- Plain bearing for the slow shafts of an oil level gauge; the same bush serves in oil and in dry air.
- Seat: reamed 8.00 mm hole, only 4 mm deep in the thinnest neighbour.
- Shaft: ground to 5.96 mm, turning through 120°.
- On one seat a 14 mm hub turns 1.5 mm from the seat's face. It needs 0.5 mm of end play, then must bear on the bush.
- Worst load: about 480 N across the shaft for an instant, when a dry float drops on its stop. Otherwise a few newtons.
- -30 °C air to 90 °C oil, with no one to grease it.
- Four per gauge, 12,000 a year.

Phosphor bronze runs on steel without grease and stands hot oil. The bush is turned from bar, seat and bore in one chucking so that they are concentric.

The outside is 8.03 mm, a 0.03 mm press fit, with a 0.3 mm lead-in chamfer. Pressing closes the bore by about 0.02 mm, so it is made 6.03 mm and leaves the shaft some 0.05 mm of play.

The 4 mm body ends flush in the thinnest seat. A flange 11 mm across and 1 mm thick fills the space in front of the hub except for the 0.5 mm of end play, and gives the hub a bronze face to turn on. Bore length is 5 mm with the flange, so the worst load presses 480 / (6 × 5) = 16 MPa, modest for bronze.

The model, in CadQuery:

```python
"""Bush."""

import cadquery as cq

LEAD_IN = 0.3  # chamfer of what is pressed in
BORE = 6
BUSH_SEAT, BUSH_TIGHT, BUSH_L, BUSH_FLANGE_D, BUSH_FLANGE_T = 8, 0.03, 4, 11, 1
BUSH_BORE = BORE + BUSH_TIGHT  # closes by about 0.02 when pressed in

result = (
    cq.Workplane("XY", origin=(0, 0, -BUSH_FLANGE_T))
    .circle(BUSH_FLANGE_D / 2)
    .extrude(BUSH_FLANGE_T)
    .faces(">Z")
    .workplane()
    .circle((BUSH_SEAT + BUSH_TIGHT) / 2)
    .extrude(BUSH_L)
    .faces(">Z")
    .edges()
    .chamfer(LEAD_IN)
    .faces(">Z")
    .workplane()
    .hole(BUSH_BORE)
)
```
